In a 45 kW motor drive, each motor phase must rise from a copper block on the transistor module to a flat busbar. Their facing surfaces are parallel and 68 mm apart. One M6 screw runs from the bar down into the block, through this part, and clamps the stack with about 9 kN. The phase carries 90 A, all of it through this part. Between 15 and 33 mm above the block, it passes through the 20 mm round window of a current sensor, which it must not touch. Air around it reaches 70 °C. Three go into each drive, so 12,000 a year.

The screw wants a spacer and the current wants copper, so a copper tube does both. It is 68 mm long with a bore of 6.6 mm for the M6 screw.

The outside is 14 mm, which leaves 3 mm all round in the sensor's window. The section is π/4 x (14² - 6.6²) = 120 mm², so 90 A gives 0.75 A/mm² and the sleeve makes less than 0.1 W. The same ring takes the clamping force: 9,000 / 120 = 75 N/mm², which drawn tube bears.

Tube is sawn to length and both ends are faced, because contact depends on flat, parallel ends. Deburring and tin plating keep the joints clean in warm air.

CAD program (FreeCAD, mm):

```python
"""Phase sleeve."""

import FreeCAD as App
import Part
from FreeCAD import Vector

CLEAR = {3: 3.4, 4: 4.5, 5: 5.5, 6: 6.6}  # clearance holes
DECK_Z = 92
IGBT = (162, 122, 17)
IGBT_TOP = DECK_Z + IGBT[2]
BRIDGE = (36, 25, 10)
PLATE_Z, PLATE_T = 163, 2
PLATE_TOP = PLATE_Z + PLATE_T
TERMINAL_FLOOR = 12
LUG_TONGUE = 10
LUG_Z = PLATE_TOP + TERMINAL_FLOOR
BAR_Z = LUG_Z + LUG_TONGUE
PHASE_SLEEVE_D = 14

outside = PHASE_SLEEVE_D
bore = CLEAR[6]
length = BAR_Z - IGBT_TOP - BRIDGE[2]

piece = Part.makeCylinder(outside / 2, length)
piece = piece.cut(Part.makeCylinder(bore / 2, length + 2, Vector(0, 0, -1)))

result = piece
Part.show(result)
```
